Design the ring that keeps the window in an underwater camera housing. The window seals on its own rim, and water pressure pushes it inward, so the ring works only when warm air inside pushes out: allow 32 N.

Datum is the housing's front face. The window is 45 mm across with a 0.6 mm bevel, and lies flush with that face. The housing has an outside thread M52 × 1, running 9 mm back from the face. The lens sits 9 mm behind the face and sees a cone of 50° to each side of its axis. Other parts leave a space 62 mm across, from 5 mm in front of the face to 25 mm behind it.

It is opened now and then to reach the camera. Fresh water, to 10 m. Four rings a year.

A screwed ring needs no loose fasteners and opens easily. It is turned from 6061-T6, the whole shape on one axis, and anodised for the water.

The lip is 3 mm thick with a 38 mm bore. It covers a flat ring 2.9 mm wide on the window, ample for 32 N. The view passes: at the lip's front, 12 mm from the lens, the 50° cone is 14.3 mm in radius, and the bore gives 19.

The skirt is 9 mm long and 58 mm across, which leaves 3 mm of wall outside the thread. Next to the lip, a relief 2.5 mm wide and 52.6 mm across lets the threading tool run out, so the lip screws down flat on the housing's face. That leaves 6.5 mm of M52 × 1 thread. The outer edges are bevelled.

The model, in CadQuery:

```python
"""Camera bezel."""

import cadquery as cq

CAMERA_D = 52
BEZEL_D, BEZEL_BORE, BEZEL_LIP, BEZEL_SKIRT = 58, 38, 3, 9


def turn(profile):
    """Revolves (radius, z) corners about Z."""
    return cq.Workplane("XZ").polyline(profile).close().revolve(360, (0, 0), (0, 1))


BEZEL_FRONT = [(BEZEL_D / 2 - 1, BEZEL_LIP), (BEZEL_D / 2, BEZEL_LIP - 1)]
BEZEL_BACK = [(BEZEL_D / 2 - 0.5, -BEZEL_SKIRT), (BEZEL_D / 2, 0.5 - BEZEL_SKIRT)]
BEZEL_RELIEF_D, BEZEL_RELIEF_W = CAMERA_D + 0.6, 2.5

bezel = turn([
    (BEZEL_BORE / 2, 0),
    (BEZEL_BORE / 2, BEZEL_LIP),
    *BEZEL_FRONT,
    *BEZEL_BACK[::-1],
    (CAMERA_D / 2, -BEZEL_SKIRT),
    (CAMERA_D / 2, -BEZEL_RELIEF_W),
    (BEZEL_RELIEF_D / 2, -BEZEL_RELIEF_W),
    (BEZEL_RELIEF_D / 2, 0),
])

result = bezel
```
